This piece joins the base reducer of an industrial arm to its motor and to the iron base, and encloses their greased gears; 300 a year are needed, for 360 N m peak torque and 450 N m of tilting. Measured down from the reducer's seat, the reducer has a 150 mm pilot 10 deep, with an O-ring round it, and six M8 threads on a 168 circle from 0°, its 91 mm gear lies at 14 to 26, and its 45 mm input shaft runs in a 58 × 7 bearing at 28 to 35, pressed on the shaft, with a 55 × 5 lip seal below. A 400 W motor (50 mm pilot, four M5 on a 70 circle) faces up at 42, 58 mm off the axis at -90°, with a 29 mm pinion; the base's ledge lies at 18, bored 188, with eight M8 clearance holes on a 206 circle from 22.5° and a 5 × 12 dowel on the same circle at 45°, inside a 232 mm mouth; grease enters through a 12 mm hole in the base's side at 145°, 27 down, and an M6 clamp stud hangs at 180°, 48 off the axis.

Almost every fit is a bore on one of two parallel axes, and a casting would still need all of them cut, so I turn it from 6061 billet. The tilting puts at most 4 × 450 / (8 × 0.206) = 1,100 N on each ledge screw, which threads through 18 mm of aluminium carry easily.

A 187.88 mm spigot centres it in the base, under a 228 mm flange that clears the mouth. The gear room keeps the pilot's 150 mm bore; the pinion reaches 72.5 mm from the axis, so it clears the wall by 2.5. The motor's hole is 31 mm, so motor and pinion come out together.

The bearing's seat is 58.02 mm: its inner ring is pressed, so the outer one must slide. The six reducer screws are sunk 22 mm from below, which leaves 20 mm under their heads. An O-ring groove seals the motor's face, and an M8 port in the side leads grease to the gears.

CAD program (CadQuery, mm):

```python
"""Gear case. z counts up from the underside of the base; the reducer's seat is at z = 170."""

import math
import cadquery as cq

WIDE_FIT = 0.12
LEAD = 0.5
SLIP, RAMP = 0.02, 20  # play of a sliding bearing ring or a close pilot; degrees of a lead-in that a seal passes
TIGHT = 0.02
GROOVE_DEEP = 1.5
GROOVE_WIDE = 2.65
GROOVE_SLACK = 0.6
SCREW_PITCH = {5: 0.8, 6: 1, 8: 1.25}
TAP_DRILL = {5: 4.2, 6: 5, 8: 6.8}
CLEARANCE = {8: 9}
COUNTERBORE = {8: 14}
DRILL_POINT, JIG_POINT = 140, 118  # on mill and lathe, and on the drill press
DOWEL = 5
DOWEL_LONG = 12
PORT = 8
PORT_DEEP = 10
LEDGE_BORE = 188
LEDGE_TOP = 152
J1_MOTOR_FACE = 128
J1_FLOOR = 143
J1_SEAT = 170
J1_PILOT = 150
J1_SHAFT = 45
J1_CASE_CIRCLE = 168
LEDGE_CIRCLE = 206
J1_BEARING = 58
J1_BEARING_AT = 135
J1_SEAL = 55
J1_SEAL_WIDE = 5
MODULE = 1
PINION_TEETH = 27
GEAR_TEETH = 89
J1_CENTRES = MODULE * (PINION_TEETH + GEAR_TEETH) / 2
PINION_HOLE = 31
PLATE = 228
J1_ORING_RAMP = 1.1
J1_INLET = 145
CLAMP_AT = (-48, 0)
CLAMP_STUD = 8

# 400 W servo motor
MEDIUM_PILOT = 50
MEDIUM_CIRCLE = 70
MEDIUM_SCREW = 5
MEDIUM_SCREWS = 4
PILOT_SEAT = 3
MEDIUM_ORING = 54


def drill(d, depth, wide, wide_deep, point=DRILL_POINT):
    """A stepped bit that enters at z = 0 and runs toward +z."""
    tip = d / 2 / math.tan(math.radians(point / 2))
    return (
        cq.Workplane("XZ")
        .polyline([
            (0, -1), (wide / 2, -1), (wide / 2, wide_deep),
            (d / 2, wide_deep), (d / 2, depth), (0, depth + tip),
        ])
        .close()
        .revolve(360, (0, 0, 0), (0, 1, 0))
        .val()
    )


def tapped(size, depth):
    return drill(TAP_DRILL[size], depth + 3 * SCREW_PITCH[size], size, depth)


def holes(spots, bit):
    """The bit at each spot of a workplane."""
    return spots.eachpoint(lambda loc: bit.moved(loc), True)


# Turned body, up the outside and down the bore, with a chamfer on each outer corner
body_r = (LEDGE_BORE - WIDE_FIT) / 2
plate_r = PLATE / 2
pilot_r = J1_PILOT / 2
bearing_r = (J1_BEARING + SLIP) / 2
seal_r = J1_SEAL / 2
shaft_r = (J1_SHAFT + 3) / 2
seal_floor = J1_BEARING_AT - J1_SEAL_WIDE

part = (
    cq.Workplane("XZ")
    .polyline([
        (body_r - LEAD, J1_MOTOR_FACE),
        (body_r, J1_MOTOR_FACE + LEAD),
        (body_r, LEDGE_TOP),
        (plate_r - LEAD, LEDGE_TOP),
        (plate_r, LEDGE_TOP + LEAD),
        (plate_r, J1_SEAT - LEAD),
        (plate_r - LEAD, J1_SEAT),
        (pilot_r + J1_ORING_RAMP, J1_SEAT),
        (pilot_r, J1_SEAT - J1_ORING_RAMP / math.tan(math.radians(RAMP))),
        (pilot_r, J1_FLOOR),
        (bearing_r + LEAD, J1_FLOOR),
        (bearing_r, J1_FLOOR - LEAD),
        (bearing_r, J1_BEARING_AT),
        (seal_r + LEAD, J1_BEARING_AT),
        (seal_r, J1_BEARING_AT - LEAD),
        (seal_r, seal_floor),
        (shaft_r + LEAD, seal_floor),
        (shaft_r, seal_floor - LEAD),
        (shaft_r, J1_MOTOR_FACE + LEAD),
        (shaft_r + LEAD, J1_MOTOR_FACE),
    ])
    .close()
    .revolve(360, (0, 0, 0), (0, 1, 0))
)

face = cq.Workplane("XY", origin=(0, 0, J1_MOTOR_FACE))
ledge = cq.Workplane("XY", origin=(0, 0, LEDGE_TOP))
motor = cq.Workplane("XY", origin=(0, -J1_CENTRES, J1_MOTOR_FACE))

# Motor pilot with its lead-in, and the pinion's hole
part = (
    part.cut(motor.circle(MEDIUM_PILOT / 2).extrude(PILOT_SEAT))
    .edges(cq.selectors.NearestToPointSelector((0, -J1_CENTRES, J1_MOTOR_FACE)))
    .chamfer(LEAD)
)
part = part.cut(motor.circle(PINION_HOLE / 2).extrude(J1_FLOOR + 0.5 - J1_MOTOR_FACE))

# O-ring groove in the motor face
groove_r = (MEDIUM_ORING - GROOVE_SLACK) / 2
part = part.cut(motor.circle(groove_r + GROOVE_WIDE).circle(groove_r).extrude(GROOVE_DEEP))

# Counterbored case screws
case_spots = face.polarArray(J1_CASE_CIRCLE / 2, 0, 360, 6)
part = part.cut(case_spots.circle(CLEARANCE[8] / 2).extrude(J1_SEAT - J1_MOTOR_FACE + 0.5))
part = part.cut(case_spots.circle(COUNTERBORE[8] / 2).extrude(22))

# Threads through the plate
part = part.cut(
    ledge.polarArray(LEDGE_CIRCLE / 2, 22.5, 360, 8).circle(8 / 2).extrude(J1_SEAT - LEDGE_TOP + 2.5)
)

# Motor threads
part = part.cut(
    holes(motor.polarArray(MEDIUM_CIRCLE / 2, 45, 360, MEDIUM_SCREWS), tapped(MEDIUM_SCREW, 10.5))
)

# A grease port's thread; it takes a plug, or a nipple or drain pipe while the grease is changed
out_x, out_y = math.cos(math.radians(J1_INLET)), math.sin(math.radians(J1_INLET))
inlet = cq.Workplane(
    cq.Plane(origin=(body_r * out_x, body_r * out_y, J1_FLOOR), xDir=(0, 0, 1), normal=(-out_x, -out_y, 0))
)
inlet_bit = drill(TAP_DRILL[PORT], (LEDGE_BORE - J1_PILOT) / 2 + 3, PORT, PORT_DEEP + 2, JIG_POINT)
part = part.cut(holes(inlet.pushPoints([(0, 0)]), inlet_bit))

# Reamed dowel hole
dowel_d = DOWEL - TIGHT
dowel_deep = DOWEL_LONG / 2 + 0.5
dowel_at = LEDGE_CIRCLE / 2 * math.cos(math.radians(45))
part = part.cut(
    holes(
        ledge.pushPoints([(dowel_at, dowel_at)]),
        drill(round(dowel_d - 0.2, 1), dowel_deep + 1, dowel_d, dowel_deep),
    )
)

# Clamp thread
part = part.cut(holes(face.pushPoints([CLAMP_AT]), tapped(6, CLAMP_STUD + 1.6)))

result = part
```
